- Links an arm to a moving platform through a plastic ball cup at each end; six in each machine, 150 a year.
- Datum: the centre of one ball. The other ball's centre is at 280 mm.
- Cups: 8 mm across, with a shoulder 14 mm from the ball's centre. Behind it a spigot 6.41 mm in diameter and 18 mm long is pressed in.
- Springs: a bail of 1 mm wire passes crosswise through rod and cup, 28 mm from each ball's centre, and must swing freely. It pulls sideways with 22 N, square to its own hole.
- Load along the axis: 40 N, push or pull.
- Moves quickly with the hand, so mass counts. A second rod runs alongside, 60 mm away.

A light strut with a pressed-in cup at each end is naturally a tube. Drawn 6061-T6 tube, 8 mm outside with a 1 mm wall, continues the cup's outline and weighs about 15 g.

Buckling is no limit: π² x 69,000 x 137 / 280² is about 1,190 N against 40 N. The springs matter more. Each pulls 22 N at 28 mm from the ball, so the rod bends with 616 Nmm, about 20 MPa at the thinned ends.

The tube is faced on the lathe to 252 mm, from shoulder to shoulder, because this length sets the distance between the balls. Each end is reamed to 6.35 mm for 19 mm. The spigot gets 0.06 mm of press fit and 1 mm of room at its end. The bails' holes are 1.2 mm, so the wire swings. They lie on the neutral axis of the springs' bending and hardly weaken the tube.

CAD program (CadQuery, mm):

```python
"""Rod."""

import cadquery as cq

ROD_L, ROD_D, ROD_WALL = 280, 8, 1
CUP_L = 14
CUP_SPIGOT = 18
ROD_BORE = 6.35
BAIL_Z = 28
BAIL_HOLE = 1.2
ROD_HOLES = [(0, z) for z in (BAIL_Z, ROD_L - BAIL_Z)]

rod = (
    cq.Workplane("XY", origin=(0, 0, CUP_L))
    .circle(ROD_D / 2)
    .circle(ROD_D / 2 - ROD_WALL)
    .extrude(ROD_L - 2 * CUP_L)
)
for z in (CUP_L, ROD_L - CUP_L - CUP_SPIGOT - 1):
    rod = rod.cut(
        cq.Workplane("XY", origin=(0, 0, z)).circle(ROD_BORE / 2).extrude(CUP_SPIGOT + 1)
    )
rod = rod.cut(
    cq.Workplane("XZ", origin=(0, ROD_D / 2, 0))
    .pushPoints(ROD_HOLES)
    .circle(BAIL_HOLE / 2)
    .extrude(ROD_D)
)

result = rod
```
